In a hoverboard the battery hangs below the frame, so something must carry it from underneath and keep it from rattling. Use x along the board from its middle, y across, and z from the wheel axis toward the ground.

The pack weighs 980 g and lies from x = 82 to 170.5; the frame holds it lengthwise. Its sides stand at y = ±67.5 up to z = 23, then slope in to ±50 at z = 40, its flat lowest face. Edges are rounded to 9 mm. It rests against 3 mm foam on the frame, which should be squeezed by 1 mm when the pack's lowest face is at z = 40.

The frame offers M4 threads, 8.8 mm deep, at (133, ±75) and (160, ±75), on bosses at z = -7. Its side walls are at y = ±80.7. The housing's inside is at z = 53, and leads need 9 mm of that below the pack.

Reckon with shocks of 10 g. Plastics at the battery must be V-0. 100,000 a year.

A lithium pack in shrink film wants broad, smooth support, and nothing conductive near it. That points to a plastic saddle, moulded in V-0 ABS.

The strap follows the pack's section with a 2.3 mm wall. It has 0.1 mm of play at the sides and none at z = 40, so tightening its feet squeezes the foam by 1 mm and stops the rattle. Its lowest face is at z = 42.3, which leaves over 10 mm for the leads.

It is 39 mm wide, enough to reach both screws on each side. The feet are 3 mm thick, with 4.5 mm holes. Eight slots with rounded corners save material and leave three bands, about 16 mm wide together at their narrowest. At 10 g the pack pulls with 96 N, or 48 N a side: 48 / (16 × 2.3) = 1.3 MPa of plain pull in the bands, before bending.

The legs flare by 0.7 mm a side toward the feet, so the strap slips over the pack and off the mould's core.

The model, in CadQuery:

```python
"""Battery strap."""

import cadquery as cq

DRAFT = 1
SIDE_Y = 75  # row of bosses along each side
CARGO_X, CARGO_Z = (133, 160), -7  # the frame's bosses that the strap is screwed to
PACK_Y = 67.5
PACK_TOP_Y = 50
PACK_Z = (-15, 23, 40)

CARGO_SCREWS = [(x, side * SIDE_Y) for x in CARGO_X for side in (1, -1)]

STRAP_X, STRAP_WALL, STRAP_FOOT = (127, 166), 2.3, 3
STRAP_WIDTH = STRAP_X[1] - STRAP_X[0]
STRAP_MIDDLE = (STRAP_X[0] + STRAP_X[1]) / 2


def pack_section(side, top_side, top, bottom=PACK_Z[0], flare=0):
    return [
        (-side - flare, bottom),
        (side + flare, bottom),
        (side, PACK_Z[1]),
        (top_side, top),
        (-top_side, top),
        (-side, PACK_Z[1]),
    ]


def strap_room(grow=0):
    section = (
        cq.Workplane("YZ")
        .workplane(offset=STRAP_X[0] - 20)
        .polyline(pack_section(PACK_Y + 0.1, PACK_TOP_Y, PACK_Z[2], CARGO_Z - 3, 0.8))
        .close()
    )
    if grow:
        section = section.offset2D(grow, "intersection")
    return section.extrude(STRAP_WIDTH + 40).edges("|X and (not <Z)").fillet(9 + grow)


def strap_slots(length, y):
    slot = cq.Sketch().rect(10, length).vertices().fillet(3)
    return (
        cq.Workplane("XY", origin=(0, 0, 15))
        .pushPoints([(x, side * y) for x in (STRAP_X[0] + 11, STRAP_X[1] - 11) for side in (1, -1)])
        .placeSketch(slot)
        .extrude(35, taper=-DRAFT)
    )


foot = (
    cq.Workplane("XY", origin=(STRAP_MIDDLE, 0, CARGO_Z))
    .placeSketch(
        cq.Sketch().rect(STRAP_WIDTH + 0.2, 2 * (SIDE_Y + 5) + 0.2).vertices().fillet(5.1)
    )
    .extrude(STRAP_FOOT, taper=2)
)
sides = (
    cq.Workplane("XY", origin=(STRAP_MIDDLE, 0, CARGO_Z))
    .rect(STRAP_WIDTH, 200)
    .extrude(50 - CARGO_Z, taper=0.7)
)
screw_holes = (
    cq.Workplane("XY", origin=(0, 0, CARGO_Z))
    .pushPoints(CARGO_SCREWS)
    .circle(4.5 / 2)
    .extrude(-CARGO_Z)
)

strap = (
    strap_room(STRAP_WALL)
    .union(foot)
    .intersect(sides)
    .cut(strap_room())
    .cut(strap_slots(37, 21.5))
    .cut(strap_slots(11, 57.5))
    .cut(screw_holes)
)

result = strap
```
